A robot's claw is built on a 2 mm plate that is held to a servo horn by a single foot on one side. It has to be held on the other side as well, so that the claw doesn't nod.

Datum is the horn's face and its axis, with the plate's near side lying in a plane through that axis. The horn is 20 across and has M3 threads 7 from its axis; the free one is square to the plate, on your side. A screw head, 5.6 across and 2.4 high, stands in the horn's middle. The plate offers two M3 clearance holes, 8 from the horn's face and 5 to each side of the axis. A servo begins 17 from the horn's face.

Claw and prop put 0.15 N m on the horn in any direction. Yearly need: two.

The missing foot is a small angle, one leg on the horn and one on the plate. It is 2 mm 5052, laser-cut and bent once, then anodised black.

The horn leg is 20 wide, like the horn, and 11 high, which leaves 2.3 above its 3.4 screw hole at 7. With the plate's own foot opposite, the two horn screws are 14 apart and take a nodding moment as 150 / 14 = 11 N each.

The horn's middle screw sits right where the bend would be. A gap 6.6 wide, cut 4 into both legs, clears its 5.6 head. The 13.4 of bend that remains sees 11 × 5 / (13.4 × 2² / 6) = 6 MPa.

The plate leg is 12.5 long. It carries the two holes at 8, where a 5.5 mm screw head still misses the bend's inside radius, and it stops 4.5 short of the servo.

The model, in OpenSCAD:

```openscad
// Wrist angle.

$fn = 96;

M3_FREE = 3.4;
HEAD_D = 5.6;
PATTERN_R = 7;
HORN_D = 20;
T = 2;
FOOT_H = 11;
ANGLE_L = 12.5;
ANGLE_BOLT = [8, 5];
eps = 0.01;

// Points of a quarter-turn or other arc, from angle a0 to a1.
function arc(centre, r, a0, a1, n = $fn / 4) =
    [for (i = [0:n]) let (a = a0 + (a1 - a0) * i / n) centre + r * [cos(a), sin(a)]];

// An angle with its heel at the origin.
module l_section(length, height, t) {
    bend = [2 * t, 2 * t];
    polygon(concat(
        [[0, height]],
        arc(bend, 2 * t, 180, 270),
        [[length, 0], [length, t]],
        arc(bend, t, 270, 180),
        [[t, height]]
    ));
}

// A tab that stands on the x axis, its two far corners rounded.
module tongue(width, length, radius) {
    polygon(concat(
        [[-width / 2, 0], [width / 2, 0]],
        arc([width / 2 - radius, length - radius], radius, 0, 90),
        arc([radius - width / 2, length - radius], radius, 90, 180)
    ));
}

// The bent foot that plate and angle each put on the roll horn.
module claw_foot(length) {
    difference() {
        intersection() {
            rotate([90, 0, 0])
                linear_extrude(HORN_D, center = true)
                    l_section(length, FOOT_H, T);
            rotate([90, 0, 90])
                linear_extrude(length)
                    difference() {
                        tongue(HORN_D, FOOT_H, 6);
                        translate([0, PATTERN_R])
                            circle(d = M3_FREE);
                    }
        }
        // the gap for the horn's screw runs through the bend
        cube([4 * T, HEAD_D + 1, 4 * T], center = true);
    }
}

module wrist_angle() {
    difference() {
        intersection() {
            claw_foot(ANGLE_L);
            // rounds the free corners of the lying leg
            linear_extrude(FOOT_H)
                rotate(-90)
                    tongue(HORN_D, ANGLE_L, 3);
        }
        for (s = [1, -1])
            translate([ANGLE_BOLT[0], s * ANGLE_BOLT[1], -eps])
                cylinder(d = M3_FREE, h = T + 2 * eps);
    }
}

wrist_angle();
```
